- Lower half of a conveyor's right tilt joint. The body tilts 30° each way and is held by friction.
- Datum: pivot axis at the joint face; "inward" is toward the machine's middle.
- Column sleeve: top end 33 mm below the axis, centred 11 mm inward. Outside 85 × 32 mm; inside 73 × 24.8 mm, offset 0.5 mm tailward. Its inward wall has 6.6 mm holes 26 mm to each side, 11 mm down.
- Upper half: flat face, ending below in an R50 round centred 24 mm above the axis; spigot 29.8 mm in diameter, 18 mm long; above it a curved lug at R30, 7.7 mm wide, 8 mm long, spanning ±10°.
- An M16 bolt from the inward side, on a 39 mm washer, threads into the spigot and pulls 42 kN.
- A brass-tipped M8 set screw from the tail side brakes the spigot 12 mm inward.
- Torque to hold: 125 N m.
- Room above the axis: 70 mm radius.
- Oily; 100 a year.

At 100 a year a casting die would not pay, and the joint needs accurate faces, so the knuckle is milled from 6061 plate.

- **Joint face:** R37, with a 40 mm recess 0.5 mm deep that keeps the pressure away from the centre. The mean friction radius is then 28 mm. Oily faces can be counted on for a friction of only 0.10: 42 kN × 0.10 × 0.028 m = 118 N m, against 125, so the joint as drawn can slip under full load. The bolt must be tightened to 55 kN, which an M16 of class 8.8 bears; that holds 154 N m.
- **Bore:** a socket 30 mm in diameter and 19 mm deep guides the spigot. Behind it, 8 mm of metal with a 17.5 mm hole takes the bolt's washer at about 44 MPa, or 58 MPa with the bolt at 55 kN.
- **Tilt stop:** a groove at R30 spans ±40°. The lug takes ±10° of it, which leaves 30° each way.
- **Set screw:** an M8 thread enters the socket from the side, so the body can be braked while the bolt is eased. It does not hold a load: its 3.8 mm brass tip bears about 3.4 kN, which brakes the oily spigot with only 10 N m. The belt must be emptied and the body supported before the bolt is eased.
- **Foot:** a flange covers the sleeve's end. A 72.5 × 24.5 mm tenon, 22 mm long, has two M6 threads, whose screws draw it against the sleeve's wall.

Hard anodising protects the rubbing faces.

The part in OpenSCAD (millimetres):

```openscad
// Right knuckle. Lower half of the tilt joint. The origin is on the pivot, in the face that the upper half is clamped to; x runs outward, y away from the tail, z up.

$fn = 96;

PIVOT_CLEAR = 17.5;  // clearance hole, M16
SCREW_D = 6;
SCREW_CORE = 5;  // tapping drill, M6
SCREW_PITCH = 1;
LEAD_IN = 1;  // chamfer of what is pushed into a seat
FOOT_X = 150;
POST_W = 72;
POST_T = 24;
SLEEVE_W = 85;
SLEEVE_T = 32;
SLEEVE_L = 234;
SLEEVE_Z = 213;
SLEEVE_R = 2.5;
// The sleeve's inside: the post that slides in it, with play for the tolerances of both extrusions, EN 12020-2
SLEEVE_ROOM_W = POST_W + 1;
SLEEVE_ROOM_T = POST_T + 0.8;
TENON_W = 72.5;
TENON_T = 24.5;
TENON_L = 22;
TENON_R = 2;
TENON_SCREW_Y = 26;
TENON_THREAD = 14;
SLEEVE_TOP = SLEEVE_Z + SLEEVE_L;
PIVOT_Z = 480;
JOINT_X = 161;
TILT = 30;  // each way
KNUCKLE_R = 37;
KNUCKLE_FLANGE = 3;
KNUCKLE_FLARE = 5.5;
LOCK_X = -12;
SPIGOT_D = 30;
SPIGOT_L = 18;
RECESS_D = 40;
RECESS_DEEP = 0.5;  // the joint face bears outside this recess
STOP_LUG_D = 8;
STOP_LUG_L = 8;
STOP_LUG_R = 30;
STOP_LUG_SWING = 10;
SOCKET_DEEP = SPIGOT_L + 1;
STOP_GROOVE_DEEP = STOP_LUG_L + 0.5;
KNUCKLE_T = JOINT_X - FOOT_X + SLEEVE_T / 2;
KNUCKLE_MID = FOOT_X - JOINT_X;
KNUCKLE_SEAT = SLEEVE_TOP - PIVOT_Z;
TENON_BACK = KNUCKLE_MID - SLEEVE_ROOM_T / 2;
TENON_MID = (POST_W - SLEEVE_ROOM_W) / 2;
SIDES = [1, -1];  // the two ways from a middle
eps = 0.01;

// A rectangle between two pairs of coordinates.
module area(x0, x1, y0, y1) {
    translate([x0, y0]) square([x1 - x0, y1 - y0]);
}

// What drill and tap take out of a blind hole that runs from the origin toward -z.
module blind_thread(d, core, pitch, depth) {
    drilled = depth + 2 * pitch;
    rotate_extrude()
        polygon([
            [0, eps], [0, -drilled - 0.3 * core], [core / 2, -drilled],
            [core / 2, -depth], [d / 2, -depth], [d / 2, eps]
        ]);
}

module sleeve_outline() {
    offset(r = SLEEVE_R) offset(delta = -SLEEVE_R)
        square([SLEEVE_T, SLEEVE_W], center = true);
}

// Round about the pivot, it flares into the flange.
module knuckle_outline() {
    flare = KNUCKLE_SEAT + KNUCKLE_FLANGE + KNUCKLE_FLARE;
    difference() {
        union() {
            circle(KNUCKLE_R);
            area(-KNUCKLE_R, KNUCKLE_R, KNUCKLE_SEAT, 0);
            area(-SLEEVE_W / 2, SLEEVE_W / 2, KNUCKLE_SEAT, flare);
        }
        for (e = SIDES)
            translate([e * (KNUCKLE_R + KNUCKLE_FLARE), flare]) circle(KNUCKLE_FLARE);
    }
}

module knuckle_flange(height) {
    translate([KNUCKLE_MID, 0, KNUCKLE_SEAT])
        linear_extrude(height) sleeve_outline();
}

// It lies against the sleeve's inward wall, where the screws draw it.
module tenon() {
    translate([TENON_BACK + TENON_T / 2, TENON_MID, KNUCKLE_SEAT - TENON_L])
        hull()
            for (i = SIDES, j = SIDES)
                translate([i * (TENON_T / 2 - TENON_R), j * (TENON_W / 2 - TENON_R), 0]) {
                    cylinder(h = LEAD_IN, r1 = TENON_R - LEAD_IN, r2 = TENON_R);
                    translate([0, 0, LEAD_IN])
                        cylinder(h = TENON_L - LEAD_IN + eps, r = TENON_R);
                }
}

// A curved slot that reaches so many degrees each way.
module over_pivot(swing, width) {
    inner = STOP_LUG_R - width / 2;
    outer = STOP_LUG_R + width / 2;
    polygon(concat(
        [for (i = [-20:20]) let (a = 90 + i * swing / 20) outer * [cos(a), sin(a)]],
        [for (i = [-20:20]) let (a = 90 - i * swing / 20) inner * [cos(a), sin(a)]]
    ));
    for (e = SIDES)
        rotate(90 + e * swing) translate([STOP_LUG_R, 0]) circle(d = width);
}

// Its ends limit the tilt.
module stop_groove() {
    translate([-STOP_GROOVE_DEEP, 0, 0])
        rotate([90, 0, 90])
            linear_extrude(STOP_GROOVE_DEEP + eps)
                over_pivot(TILT + STOP_LUG_SWING, STOP_LUG_D);
}

// A round hole from the joint face toward -x.
module pivot_hole(d, depth) {
    translate([eps, 0, 0]) rotate([0, -90, 0]) cylinder(h = depth + eps, d = d);
}

module knuckle() {
    difference() {
        union() {
            intersection() {
                translate([-KNUCKLE_T, 0, 0])
                    rotate([90, 0, 90])
                        linear_extrude(KNUCKLE_T) knuckle_outline();
                knuckle_flange(KNUCKLE_R - KNUCKLE_SEAT + 1);
            }
            knuckle_flange(KNUCKLE_FLANGE);
            tenon();
        }
        pivot_hole(PIVOT_CLEAR, KNUCKLE_T + 1);
        pivot_hole(SPIGOT_D, SOCKET_DEEP);
        pivot_hole(RECESS_D, RECESS_DEEP);
        stop_groove();
        // M8 for the locking screw
        translate([LOCK_X, 0, 0])
            rotate([90, 0, 0]) cylinder(h = KNUCKLE_R + 1, r = 4);
        for (e = SIDES)
            translate([TENON_BACK, e * TENON_SCREW_Y, KNUCKLE_SEAT - TENON_L / 2])
                rotate([0, -90, 0])
                    blind_thread(SCREW_D, SCREW_CORE, SCREW_PITCH, TENON_THREAD);
    }
}

knuckle();
```
